The lifting arm of a patient lifter needs a smooth upper cover that keeps hands off the crank inside. Take the arm's elbow as datum, y forward along the arm and z square to it. Two 26.9 mm tubes run forward at x = ±68, and behind the elbow they bend down by 66° with an 85 mm radius. Four tabs with 4.5 mm holes at x = ±31, y = 44 and 207 have their tops at z = 9. The column housing's upper rear edge, about 100 mm wide, lies at y = −84, z = 0 and must be covered. A handset bracket 26 mm wide rises there, from y = −61 to −93. When the chest support tips fully, its handle comes to y = 317, z = 1, and 25 mm must stay free for fingers. It is wiped daily with disinfectant and carries no structural load. 1,000 a year.

A curved shell with bosses inside, a thousand times a year, suits an injection mould. ABS is tough enough for knocks. The wall is 2.5 mm and the flanks have 1.5° of draft.

Two rounded shoulders follow the tubes over the bend, about 1 mm clear of their sides, which makes the cover 172 mm wide. A flat spine between them runs on to the rear and flares out there as a hood over the column housing. A notch about 31 mm wide in the hood passes the handset bracket.

The nose is cut back where the handle comes close: its rim passes about y = 291 at z = 7, some 26 mm from the handle's edge.

Four bosses stand on the tabs, with 2.8 mm pilot holes for 3.5 mm tapping screws driven from below. The visible top therefore has no screw heads to clean round.

The model, in FreeCAD:

```python
"""Arm cover."""

import math
import FreeCAD as App
import Part
from FreeCAD import Vector

SIDES = (1, -1)
FAR = 900
THIN_PLATE = 4
WALL, DRAFT = 2.5, 1.5  # of the moulded covers
ARM_BEND = 85
LEAN, RISE = 10, 14  # the column from upright, the arm from level
TAB_Y = (44, 207)
TAB_X = 31
TAB_Z = 5
COVER_X, COVER_TOP, COVER_EDGE_R = 85.5, 25, 25
SHOULDER_TOP, SHOULDER_BACK = 24, 20
NOSE_RISE, NOSE_PLAN = [(205, SHOULDER_TOP, 200), (245, 27, 200)], [(299, 42), (22, 311, 110)]  # its top (y, z); its corner's y and radius, and its crown
SPINE_PLAN, SPINE_FLARE, SPINE_R, HOOD_FLARE = [(23, -74, 110), (59, -65, 21), (59, 262, 21)], 10, 12, 33
NOSE_RIM = [(286, -17, 15), (291, 7, 30), (303, 24)]  # it stays 25 from the chest support and the handle at full tilt
COVER_RIM = [(-146, 10), (14, -49, 6), (62, -33, 140), (141, -19, 190), *NOSE_RIM, (350, NOSE_RIM[-1][1])]
NOTCH_W, NOTCH_Y = 30, -58


def sin(degrees):
    return math.sin(math.radians(degrees))


def cos(degrees):
    return math.cos(math.radians(degrees))


def tan(degrees):
    return math.tan(math.radians(degrees))


def step(point, length, degrees):
    return (point[0] + length * cos(degrees), point[1] + length * sin(degrees))


def heading(start, end):
    return math.degrees(math.atan2(end[1] - start[1], end[0] - start[0]))


def symmetric(half):
    return [*half, *[(-x, *rest) for x, *rest in reversed(half)]]


def rounded_line(points, closed=False):
    """Lines and arcs through corners (x, y) or (x, y, radius)."""
    spots, pieces = [Vector(p[0], p[1], 0) for p in points], []
    for i, (point, at) in enumerate(zip(points, spots)):
        if len(point) < 3 or not point[2]:
            pieces.append((at, None, at))
            continue
        back, on = (spots[i - 1] - at).normalize(), (spots[(i + 1) % len(spots)] - at).normalize()
        half = math.degrees(back.getAngle(on)) / 2
        reach = point[2] / tan(half)
        pieces.append((at + back * reach, at + (back + on).normalize() * (point[2] / sin(half) - point[2]), at + on * reach))
    edges = []
    for i, (start, middle, end) in enumerate(pieces):
        if middle is not None:
            edges.append(Part.Arc(start, middle, end).toShape())
        if closed or i + 1 < len(pieces):
            edges.append(Part.LineSegment(end, pieces[(i + 1) % len(pieces)][0]).toShape())
    return Part.Wire(edges)


def outline(points):
    """A face inside corners (x, y) or (x, y, radius)."""
    area = sum(a[0] * b[1] - a[1] * b[0] for a, b in zip(points, [*points[1:], points[0]]))
    return Part.Face(rounded_line(points if area > 0 else points[::-1], closed=True))


def inset(points, by):
    """The corners of an anticlockwise outline, moved inward."""
    moved = []
    for before, (x, y, *radius), after in zip([points[-1], *points], points, [*points[1:], points[0]]):
        way = heading(before, (x, y))
        turn = (heading((x, y), after) - way + 180) % 360 - 180
        moved.append((*step((x, y), by / cos(turn / 2), way + turn / 2 + 90), *[r - math.copysign(1, turn) * by for r in radius]))
    return moved


def across(points, half_width=FAR):
    """A side view (y, z), drawn out across x."""
    face = outline(points)
    face.Placement = App.Placement(Vector(-half_width, 0, 0), App.Rotation(Vector(1, 1, 1), 120))
    return face.extrude(Vector(2 * half_width, 0, 0))


def loft(sections):
    return Part.makeLoft([face.OuterWire for face in sections], True, True)


def normal_z(face):
    u0, u1, v0, v1 = face.ParameterRange
    return face.normalAt((u0 + u1) / 2, (v0 + v1) / 2).normalize().z


UPRIGHT = 90 - LEAN
BOSS_R, PILOT_R = 3.6, 1.4  # for 3.5 mm tapping screws


def spine_section(depth, wall):
    """The spine's outline at a depth under the cover's top. Its rear flares out as a hood over the column."""
    plan = inset(symmetric(SPINE_PLAN), wall / cos(SPINE_FLARE) - depth * tan(SPINE_FLARE))
    back = depth * (tan(HOOD_FLARE) - tan(SPINE_FLARE)) - wall * (1 / cos(HOOD_FLARE) - 1)
    return outline([(x, y - back * (y < 0), r) for x, y, r in plan]).translated(Vector(0, 0, COVER_TOP - depth))


def arm_cover_body(wall):
    top, back, bend = SHOULDER_TOP - wall, SHOULDER_BACK - wall, UPRIGHT - RISE
    elbow = ((top * cos(bend) - back) / sin(bend), top)
    foot = step(elbow, 150, 180 + bend)
    (rise_y, _, rise_r), (nose_y, nose_top, nose_r) = NOSE_RISE
    rim_z, end = NOSE_RIM[0][1] - 3, COVER_RIM[-1][0]
    plan = symmetric([(COVER_X, COVER_RIM[0][0]), (COVER_X, *NOSE_PLAN[0]), NOSE_PLAN[1]])
    # the shoulders follow the tubes, and close in one round nose
    shoulders = loft([outline(inset(plan, wall + (z - rim_z) * tan(DRAFT))).translated(Vector(0, 0, z)) for z in (foot[1] - 1, 2 * nose_top)])
    shoulders = shoulders.common(across([foot, (*elbow, ARM_BEND + back), (rise_y, top, rise_r + wall), (nose_y, nose_top - wall, nose_r - wall), (end, nose_top - wall), (end, foot[1])]))
    flanks = [face for face in shoulders.Faces if abs(normal_z(face) - sin(DRAFT)) < 0.005]
    tops = [face for face in shoulders.Faces if normal_z(face) > 0.1]
    flank_edges = [e for face in flanks for e in face.Edges]
    shoulders = shoulders.makeFillet(COVER_EDGE_R - wall, [e for face in tops for e in face.Edges if any(e.isSame(other) for other in flank_edges)])

    spine = loft([spine_section(wall, wall), spine_section(95, wall)])
    spine = spine.makeFillet(SPINE_R - wall, max(spine.Faces, key=lambda face: face.CenterOfMass.z).Edges)
    return shoulders.fuse(spine).removeSplitter()  # they meet in a crease without a blend


def below_cover_rim():
    return across([*COVER_RIM, (COVER_RIM[-1][0], -220), (COVER_RIM[0][0], -220)])


def hook_notch():
    x = (NOTCH_W + 3) / 2
    plan = symmetric([(x, NOTCH_Y - 60, 11), (x, NOTCH_Y, 11)])
    return loft([outline(inset(plan, height * tan(1))).translated(Vector(0, 0, height - 60)) for height in (0, 100)])


cover = arm_cover_body(0).cut(arm_cover_body(WALL))
cover = cover.cut(below_cover_rim()).cut(hook_notch())
spots = [Vector(s * TAB_X, y, TAB_Z + THIN_PLATE) for s in SIDES for y in TAB_Y]
for spot in spots:
    cover = cover.fuse(Part.makeCone(BOSS_R, BOSS_R + 0.4, COVER_TOP - 1 - TAB_Z - THIN_PLATE, spot))
for spot in spots:
    cover = cover.cut(Part.makeCone(PILOT_R, PILOT_R - 0.1, COVER_TOP - WALL - TAB_Z - THIN_PLATE, spot))

result = cover.removeSplitter()
Part.show(result)
```
